Each arm of a robot bolts to its frame at one round joint. This is the frame's half of it. Datum: the joint face, with z along the arm.

- Behind: an aluminium tube, 90 outside and 78 inside, whose square end meets this piece at z = −12.
- In front: the arm's foot, a flange 156 in diameter and 10 thick, with a centring spigot of 126 that stands 2 proud.
- Eight M6 × 20 screws on a circle of 140 come through that flange.
- A 6 mm dowel on the same circle, midway between two screws, stays in this piece when the arm comes off.
- A cable 5 thick passes through the middle.
- Bending moment up to 200 N m.
- The face must be true on the finished frame.
- 120 a year, hidden.

Welding decides how this ring is made. I turn it from thick 6061-T6 tube with stock on the front, weld it to the frame, and only then cut the face, the pilot, the threads and the dowel hole. The joint is then true whatever the weld has done.

The ring is 156 mm across, like the arm's flange, and 12 mm thick. An M6 × 20 screw enters it by 10 mm. At 200 N m the most loaded screw sees 4 × 200 / (8 × 0.14) = 714 N, which is small beside an M6 preload.

The 126 mm pilot is 2.5 mm deep, so the 2 mm spigot never bottoms and the flange seats on its face. The dowel hole is reamed 0.011 mm under size to grip the pin. The 74 mm bore leaves a 2 mm ledge inside the tube and ample room for the cable.

The part in CadQuery (millimetres):

```python
"""Shoulder plate. z runs along the arm, but from a point 125 in front of the joint face: that face lies at z = -125, the tube's end at z = -137."""

import cadquery as cq

PRESS = 0.011
LEAD_IN = 0.5
FOOT_Z, FLANGE_D, PCD, N = -125, 156, 140, 8
PILOT_D, PILOT_L, PLATE_T = 126, 2, 12
STUB_D, STUB_WALL = 90, 6

STUB_END = FOOT_Z - PLATE_T
PILOT_DEPTH = PILOT_L + 0.5
BORE = STUB_D - 2 * STUB_WALL - 4

# flange with its bore and pilot recess
plate = (
    cq.Workplane("XY", origin=(0, 0, STUB_END))
    .circle(FLANGE_D / 2)
    .circle(BORE / 2)
    .extrude(PLATE_T)
    .faces(">Z")
    .workplane()
    .circle(PILOT_D / 2)
    .cutBlind(-PILOT_DEPTH)
)

# chamfers: both ends of the bore, then the joint face and the flange's back edge
plate = (
    plate.edges(cq.selectors.RadiusNthSelector(0))
    .chamfer(1)
    .faces(">Z")
    .edges("%CIRCLE")
    .chamfer(LEAD_IN)
    .faces("<Z")
    .edges(cq.selectors.RadiusNthSelector(-1))
    .chamfer(LEAD_IN)
)

# M6 threads and one reamed dowel hole between them, all through
plate = (
    plate.faces(">Z")
    .workplane(origin=(0, 0, FOOT_Z))
    .polarArray(PCD / 2, 0, 360, N)
    .hole(6)
    .faces(">Z")
    .workplane(origin=(0, 0, FOOT_Z))
    .polarArray(PCD / 2, 180 / N, 360, 1)
    .hole(6 - PRESS)
)

result = plate
```
